Grippers bolt to this last rotating piece of a robot arm. Datum: the face of the reducer's output ring, z toward the tool.

- Tool face at z = 24, to ISO 9409-1-50-4-M6: 63 h8 boss, 31.5 H7 recess, four M6 on a 50 mm circle at 45°, 6 mm pin at 0°.
- Output ring: 60 mm across, to be centred; sixteen M3 threads on a 54 mm circle, from 0° every 22.5°.
- Fixed screw heads around the ring leave 68.5 mm free, up to z = −3.5.
- Fixed housing: 96 mm across, ends at z = 6.
- Cable tube: 11.84 mm press seat, z = 7.5 to 13.5, behind it a 16 mm collar from z = 6.5 to 7.5; its 14 mm plug reaches z = 18. Shaft seal 22 x 3 mm from z = 1; the 16 mm shaft ends at z = 5.5.
- An 8 mm axial gauge pin at 90°, clockwise seen from the tool, marks zero.
- 5 kg payload, 54 N m peak; frequent tool changes. 400 a year.

Nearly every surface is round about one axis, so the flange is turned from 6061-T6 bar, then drilled and tapped. Hard anodising, 30 µm thick, resists wear from tool changes.

The body is a 92 mm disc, 11 mm thick, that starts 1 mm clear of the housing. Behind it a 66 mm neck ends at z = −2, 1.5 mm short of the fixed screw heads, and centres the output ring in a 2 mm deep pilot.

Only eight of the ring's sixteen threads are used, at 22.5°, 67.5° and so on. Five of the others lie in line with the tool's M6 threads and pin. This choice leaves 4 mm of metal between the holes. The M3 heads sink 18 mm below the tool face, which leaves 6 mm under each.

The standard recess is 6 mm deep and ends at z = 18, just where the cable tube's plug does. A groove 0.6 mm deep along the rim takes the gauge pin.

CAD program (CadQuery, mm):

```python
"""Tool flange. Here z runs away from the tool: the output ring's face lies at z = -26.5, the tool face at z = -50.5."""

import cadquery as cq

SLIP = 0.04
EDGE = 0.5  # lead-in chamfer, and the break on edges that a hand meets
JOINT_GAP = 1  # between a housing and its output flange
ZERO_PIN = 8
ZERO_DEPTH = 0.6
TUBE_COLLAR = 1
NOSE_STAND = 1.5  # the rotor shaft ends this far beyond its nose seal
SPLINE_PILOT = 2

# Rotor shaft
NOSE = 16
NOSE_SEAL = (22, 3)  # outside, width
TUBE_END = (11.8, 6)  # diameter of both ends, length of the seat in the flange

# Joint drive
LENGTH = 26.5
SPLINE_D = 60
OUT_PCD = 54
OUT_T = 9.5  # output flange
M, CLEAR, COUNTERBORE = 3, 3.4, 6
SEAL_Z = -LENGTH - 1 - NOSE_SEAL[1]
COLLAR_Z = SEAL_Z - NOSE_STAND - 1 - TUBE_COLLAR
BOSS_Z = COLLAR_Z - TUBE_END[1]

# Housing
FRONT = -80  # output end of the barrel
SEAT = -47.5  # of the reducer
OUT_D = 92  # of the output flange
RIM = FRONT - SEAT - JOINT_GAP  # of the output flange, from the seat

TOOL_T, TOOL_STEP, TOOL_NECK = 24, 6, 66
TOOL_BOSS, TOOL_RECESS, TOOL_PCD, TOOL_M, TOOL_PIN = 63, 31.5, 50, 6, 6  # ISO 9409-1-50-4-M6
TOOL_PITCH = 1
TOOL_RECESS_DEPTH = 6
PLUG_ROOM = 22
TOOL_FACE = -LENGTH - TOOL_T


def stepped(start, steps, inside=False, edge=EDGE):
    """A turned outline (radius, z) from steps (diameter, up to z), with its outer corners chamfered."""
    way, line, z0 = (-1 if inside else 1), [], start
    for k, (d, z1) in enumerate(steps):
        rises = [way * (d - steps[n][0]) / 2 if 0 <= n < len(steps) else 2 * edge for n in (k - 1, k + 1)]
        low, high = (min(edge, round(0.6 * rise, 1)) for rise in rises)
        line += [(d / 2 - way * low, z0), (d / 2, z0 + low)] if low > 0 else [(d / 2, z0)]
        line += [(d / 2, z1 - high), (d / 2 - way * high, z1)] if high > 0 else [(d / 2, z1)]
        z0 = z1
    return line


outer = stepped(TOOL_FACE, [
    (TOOL_BOSS - SLIP / 2, TOOL_FACE + TOOL_STEP),
    (OUT_D, RIM),
    (TOOL_NECK, SPLINE_PILOT - LENGTH),
])
# Bores toward the reducer: tube seat, room for the tube's collar and the shaft's end, seal seat, pilot of the circular spline.
inner = stepped(TOOL_FACE, [
    (TOOL_RECESS, TOOL_FACE + TOOL_RECESS_DEPTH),
    (PLUG_ROOM, BOSS_Z),
    (TUBE_END[0], COLLAR_Z),
    (NOSE + 2, SEAL_Z),
    (NOSE_SEAL[0], -LENGTH),
    (SPLINE_D, SPLINE_PILOT - LENGTH),
], inside=True)

zero_groove = (
    cq.Workplane("XY")
    .center(0, (OUT_D + ZERO_PIN) / 2 - ZERO_DEPTH)
    .circle(ZERO_PIN / 2)
    .extrude(TOOL_FACE)
)

flange = (
    cq.Workplane("XZ")
    .polyline(outer + inner[::-1])
    .close()
    .revolve(360, (0, 0, 0), (0, 1, 0))
    .cut(zero_groove)
)

# Screws into the circular spline
head = -LENGTH - OUT_T + M + 0.5
flange = (
    flange.faces("<Z").workplane(origin=(0, 0, 0))
    .polarArray(OUT_PCD / 2, 22.5, 360, 8)
    .cboreHole(CLEAR, COUNTERBORE, head - TOOL_FACE, depth=-LENGTH - TOOL_FACE)
)

# Threads and dowel hole for the tool
flange = (
    flange.faces("<Z").workplane(origin=(0, 0, 0))
    .polarArray(TOOL_PCD / 2, 45, 360, 4)
    .hole(TOOL_M, 10)
    .polarArray(TOOL_PCD / 2, 45, 360, 4)
    .hole(TOOL_M - TOOL_PITCH, 10 + 1.5 * TOOL_PITCH)
    .pushPoints([(TOOL_PCD / 2, 0)])
    .hole(TOOL_PIN, 7)
    .pushPoints([(TOOL_PCD / 2, 0)])
    .hole(TOOL_PIN - 0.1, 7 + 0.6)
)

result = flange
```
